- Closes the rear of a servo motor over its encoder and carries the encoder's receptacle.
- Datum: joint face and motor axis, rearward positive.
- Plate in front: 94 mm across, centring rim 72.8 mm, 2.5 high; 77 × 1.5 O-ring in its face; M3 screws on 87 mm at 30, 150 and 270°.
- Encoder: 35 mm across, to +28.5; its plug reaches +32.5 and the five leads bend behind it to +37, then loop out to 29.5 mm from the axis.
- Receptacle, facing up at +23.5: flange 38.1 square, M3 screws 29.36 apart, 28 mm tail; contacts end 10.2 mm below its seat with the gasket fitted.
- Room: 60 mm long, 100 mm square below the receptacle.
- IP65, oil splash, knocks in handling. 20,000 a year.

A thin closed shell with openings in two directions suits die casting: the main core draws out along the axis and one slide forms the throat under the receptacle. Only the two sealing faces, the centring bore and the holes are machined.

The barrel is 66 mm across with 2.5 mm walls, which leaves 30.5 mm inside for leads that loop out to 29.5. At 43 mm long, its inner end is at 40.5, clear of the bends at 37.

The receptacle's deck stands 49 mm above the axis. The contacts then end at 38.8, about 9 mm outside the widest lead loop, so the leads can turn up into them.

The mouth is bored to 73 mm, 0.1 mm a side over the plate's rim. A 94 mm flange takes the screws outside the O-ring. A pocket thins the deck's heavy front wall, also outside the ring. Twenty-one low fins add cooling surface round the barrel.

CAD program (CadQuery, mm):

```python
"""Encoder cover."""

from math import acos, atan2, cos, degrees, radians, sin, sqrt, tan
import cadquery as cq

COVER_FRONT = 149.5
MOTOR_END = 192.5
ENCODER_RECEPTACLE_AT = 173
FRAME = 100
DRAFT, CORE_DRAFT = 1, 2
STOCK = 0.5  # left on castings for machining
LEAD_IN = 0.5
TAP_DRILL = {3: 2.5, 4: 3.3, 5: 4.2, 6: 5}
CLEARANCE = {3: 3.4, 4: 4.5, 5: 5.5}
PLATE_RING_BORE = 77  # of its O-rings
PLATE_PILOT_H = 2.5
COVER_LENGTH = MOTOR_END - COVER_FRONT
COVER_FLANGE_D, COVER_FLANGE_T = 94, 3.5
COVER_STEP_D, COVER_STEP_H = 79, 8.5
COVER_D, COVER_WALL = 66, 2.5
COVER_MOUTH_D, COVER_POCKET = 73, 5
COVER_CIRCLE, COVER_ANGLES = 87, (30, 150, 270)
FINS, FIN_PITCH, FIN_H, FIN_TIP, FIN_ROOT, FIN_FILLET = 21, 13.5, 2.3, 1, 2.6, 2
PEDESTAL_W, PEDESTAL_TOP, PEDESTAL_CORNER = 38, 49, 3
RECEPTACLE_HOLES = 29.36
THROAT, THROAT_BOSS_D = 32, 8  # the opening under a receptacle
RECEPTACLE_THREAD, RECEPTACLE_DRILL = 8, 10


def lean(depth, angle=DRAFT):
    return depth * tan(radians(angle))


def polar(radius, angle):
    return radius * cos(radians(angle)), radius * sin(radians(angle))


def on_circle(diameter, angles):
    return [polar(diameter / 2, a) for a in angles]


def corners(width, length):
    return [(x * width / 2, y * length / 2) for x, y in ((1, 1), (-1, 1), (-1, -1), (1, -1))]


def top_plane(height, z):
    """A level plane above the axis of a piece that lies along Z."""
    return cq.Plane(origin=(0, height, z), xDir=(1, 0, 0), normal=(0, 1, 0))


def revolved(*points):
    """A solid of revolution about Z, through points (r, z) or (r, z, corner radius)."""
    section = cq.Sketch().polygon([p[:2] for p in (*points, points[0])])
    for r, z, radius in (p for p in points if len(p) == 3):
        section = section.reset().vertices(cq.selectors.NearestToPointSelector((r, z, 0))).fillet(radius)
    return cq.Workplane("XZ").placeSketch(section.reset()).revolve(360, (0, 0, 0), (0, 1, 0))


def turned(piece, angle):
    """A point or arc of an outline, turned about the origin."""
    x, y, *arc = piece
    c, s = polar(1, angle)
    return (x * c - y * s, x * s + y * c, *arc[:1], *(a + angle for a in arc[1:]))


def closed_wire(pieces):
    """Points (x, y) and arcs (centre x, centre y, radius, from angle, to angle), joined by lines."""
    tracks = []
    for x, y, *arc in pieces:
        if arc:
            radius, a, b = arc
            tracks.append([cq.Vector(x, y) + cq.Vector(*polar(radius, t)) for t in (a, (a + b) / 2, b)])
        else:
            tracks.append([cq.Vector(x, y)])
    edges = []
    for track, following in zip(tracks, tracks[1:] + tracks[:1]):
        if len(track) == 3:
            edges.append(cq.Edge.makeThreePointArc(*track))
        if (following[0] - track[-1]).Length > 1e-6:
            edges.append(cq.Edge.makeLine(track[-1], following[0]))
    return cq.Wire.assembleEdges(edges)


def drafted(outline, plane, amount, angle=DRAFT):
    """An extrusion that narrows by its draft angle, or widens if that is negative."""
    start = closed_wire(outline(0))
    end = closed_wire(outline(lean(abs(amount), angle))).translate(cq.Vector(0, 0, amount))
    return cq.Solid.makeLoft([start, end], True).moved(plane.location)


def tapped_holes(plane, points, size, thread, drilled):
    """Tapped holes down from points on a plane."""
    threads = cq.Workplane(plane).pushPoints(points).circle(size / 2).extrude(-thread)
    drills = cq.Workplane(plane).pushPoints(points).circle(TAP_DRILL[size] / 2).extrude(-drilled)
    return threads.union(drills)


def throat_outline(inset):
    """The opening under a receptacle, with a boss for a screw in each corner."""
    radius, boss = 1.2, THROAT_BOSS_D / 2
    edge = (RECEPTACLE_HOLES - THROAT_BOSS_D) / 2
    far, near = THROAT / 2 - radius, edge - radius
    corner = [
        (far, near, radius - inset, 0, 90),
        (edge + boss, edge + boss, boss + inset, 270, 180),
        (near, far, radius - inset, 0, 90),
    ]
    return [turned(piece, angle) for angle in (0, 90, 180, 270) for piece in corner]


def pocket_outline(inset):
    radius, ring = 1, PLATE_RING_BORE / 2 + 3.5
    x = PEDESTAL_W / 2 - COVER_WALL - radius
    top = PEDESTAL_TOP - COVER_WALL - radius
    low = sqrt((ring + radius) ** 2 - x**2)
    foot = degrees(atan2(low, x))
    return [
        (x, low, radius - inset, foot - 180, 0),
        (x, top, radius - inset, 0, 90),
        (-x, top, radius - inset, 90, 180),
        (-x, low, radius - inset, 180, 360 - foot),
        (0, 0, ring + inset, 180 - foot, foot),
    ]


def barrel_outline(inset):
    """Barrel, with cooling fins evenly spaced from the bottom round to the pedestal"""
    r = COVER_D / 2
    slope = degrees(atan2((FIN_ROOT - FIN_TIP) / 2, FIN_H + 0.3))
    c, s = polar(1, slope)
    flank = (r - 0.3) * s + FIN_ROOT / 2 * c  # distance of a fin's side from the axis
    foot = 90 - slope - degrees(acos((flank + FIN_FILLET) / (r + FIN_FILLET)))
    x, y = polar(r + FIN_FILLET, foot)
    tip = r + FIN_H - inset
    half = (flank - inset - tip * s) / c
    fin = [
        (x, -y, FIN_FILLET + inset, 180 - foot, 90 + slope),
        (tip, -half),
        (tip, half),
        (x, y, FIN_FILLET + inset, -90 - slope, foot - 180),
    ]
    first = 270 - FIN_PITCH * (FINS - 1) / 2
    angles = [first + FIN_PITCH * i for i in range(FINS)]
    pieces = []
    for angle, following in zip(angles, angles[1:] + [first + 360]):
        pieces += [turned(piece, angle) for piece in fin]
        pieces.append((0, 0, r - inset, angle + foot, following - foot))
    return pieces


def cover_room():
    """What the die's main core forms."""
    inner, end, step = COVER_D / 2 - COVER_WALL, COVER_LENGTH - COVER_WALL, COVER_STEP_H - COVER_WALL - 0.5
    return revolved(
        (0, -STOCK), (COVER_MOUTH_D / 2 - 0.3, -STOCK), (COVER_MOUTH_D / 2 - STOCK, step, 1), (inner + lean(end - step, 1.5), step, 1),
        (inner, end, 1.5), (0, end))


def cover_throat():
    """What the die's slide forms."""
    return drafted(throat_outline, top_plane(PEDESTAL_TOP + STOCK, ENCODER_RECEPTACLE_AT - COVER_FRONT), -25, 1.5)


def cover_pocket():
    """Thins the pedestal's front wall, outside the O-ring."""
    return drafted(pocket_outline, cq.Plane(origin=(0, 0, -STOCK)), COVER_POCKET + STOCK, CORE_DRAFT)


def cover_casting():
    side = PEDESTAL_W / 2
    flange = revolved(
        (0, -STOCK), (COVER_FLANGE_D / 2, -STOCK), (COVER_FLANGE_D / 2 - lean(4, CORE_DRAFT), COVER_FLANGE_T), (COVER_STEP_D / 2 + 0.2, COVER_FLANGE_T, 0.8),
        (COVER_STEP_D / 2, COVER_STEP_H, 1), (0, COVER_STEP_H))
    barrel = drafted(barrel_outline, cq.Plane(origin=(0, 0, COVER_LENGTH)), COVER_STEP_H - COVER_LENGTH, -DRAFT)
    # Pedestal for the receptacle
    root = side + lean(COVER_LENGTH)
    pedestal = (
        cq.Workplane(top_plane(PEDESTAL_TOP + STOCK, 0))
        .polyline([(-root, STOCK), (-side, -COVER_LENGTH), (side, -COVER_LENGTH), (root, STOCK)])
        .close()
        .extrude(-PEDESTAL_TOP + 20)
        .edges("|Y and >Z")
        .fillet(PEDESTAL_CORNER)
    )
    return (
        flange.union(cq.Workplane(obj=barrel))
        .union(pedestal)
        .cut(cover_room())
        .cut(cq.Workplane(obj=cover_throat()))
        .cut(cq.Workplane(obj=cover_pocket()))
    )


mouth = COVER_MOUTH_D / 2
cover = cover_casting()
# Sealing face and the bore that centres the cover
cover = cover.cut(revolved(
    (FRAME, 0), (mouth + LEAD_IN, 0), (mouth, LEAD_IN), (mouth, PLATE_PILOT_H + 1), (0, PLATE_PILOT_H + 1), (0, -1), (FRAME, -1)))
cover = cover.cut(
    cq.Workplane("XY")
    .pushPoints(on_circle(COVER_CIRCLE, COVER_ANGLES))
    .circle(CLEARANCE[3] / 2)
    .extrude(COVER_LENGTH)
)
seat = top_plane(PEDESTAL_TOP, ENCODER_RECEPTACLE_AT - COVER_FRONT)
cover = cover.cut(cq.Workplane(seat).rect(FRAME, FRAME).extrude(STOCK))
cover = cover.cut(
    tapped_holes(seat, corners(RECEPTACLE_HOLES, RECEPTACLE_HOLES), 3, RECEPTACLE_THREAD, RECEPTACLE_DRILL)
)

result = cover
```
